A vertical slide's saddle wraps round the front of its housing, and this cover closes that front while the saddle's arms run past it. Measure x forward as negative from the housing's rear face, y from its middle and z from its bottom. The cover lies on a foot (z 0 to 28) and a top plate (z 218 to 234), both 73.6 mm wide with front faces at x −48.8. The foot's upright front edges are rounded to 2 mm, which clears the cover's folds. The foot has M3 in each side at (x −43, z 4.5), (−40, 11) and (−40, 22); the top plate has M3 in front at y ±20, z 226. The arms pass through each side between x −41.5 and −34.5 from z 52 to 212, and join cheeks whose inner faces run at y ±39. Side covers, at y ±36.8 to ±38, begin at x −33 up to z 220.2; above that they reach forward to x −59. It carries no load beyond a touch, and 300 are wanted each year.

The cover has to be stiff over the 190 mm between foot and top plate, with support only at its ends, yet leave a slot for the arms on both sides. A shallow channel does this: 1.2 mm DC01, laser-cut, folded and powder-coated.

It is 76 mm wide outside, which leaves 1 mm to each moving cheek. Its side lips are 7 mm deep and end at x −43, so the arms pass 1.5 mm behind them.

At the foot the lips widen to 16.5 mm ears, which reach the three screws a side. The ears stop at z 28, 24 mm under the arms' lowest point. At the top the lips end at z 217.5, and a flat tab 66 mm wide goes on up to the two front screws. All holes are 3.6 mm for M3.

CAD program (CadQuery, mm):

```python
"""Z front cover, drawn lying on its outer face.

x here is the brief's y, y is its z, and z runs rearward from its x = -50.
"""

import cadquery as cq

LIGHT = 1.2

LIP = 7
Z_W = 76
Z_DEEP = 50
Z_FOOT_H = 28
Z_TOP = (218, 234)
Z_SLOT = -33
Z_EAR_SCREWS = [(-43, 4.5), (-40, 11), (-40, 22)]
Z_BROW_SCREWS = [(-20, 226), (20, 226)]

top = Z_TOP[0] - 0.5
brow = Z_TOP[1] - 2
ear = Z_DEEP + Z_SLOT - 0.5
corner = (True, False, False)

# channel with rounded bends, as deep as the ears
inside = (
    cq.Workplane("XY", origin=(0, 0, LIGHT))
    .box(Z_W - 2 * LIGHT, top, ear - LIGHT, centered=corner)
    .edges("|Y and <Z")
    .fillet(LIGHT)
)
cover = (
    cq.Workplane("XY")
    .box(Z_W, top, ear, centered=corner)
    .edges("|Y and <Z")
    .fillet(2 * LIGHT)
    .cut(inside)
)

# above the ears only the lip remains
cover = cover.cut(
    cq.Workplane("XY", origin=(0, Z_FOOT_H, LIP))
    .box(Z_W + 2, top - Z_FOOT_H + 1, ear - LIP + 1, centered=corner)
)

# brow
cover = cover.union(
    cq.Workplane("XY", origin=(0, top, 0))
    .box(Z_W - 10, brow - top, LIGHT, centered=corner)
)

# screw holes
brow_holes = cq.Workplane("XY").pushPoints(Z_BROW_SCREWS).circle(3.6 / 2).extrude(LIGHT)
ear_holes = (
    cq.Workplane("YZ")
    .pushPoints([(z, Z_DEEP + x) for x, z in Z_EAR_SCREWS])
    .circle(3.6 / 2)
    .extrude(Z_W, both=True)
)

result = cover.cut(brow_holes).cut(ear_holes)
```
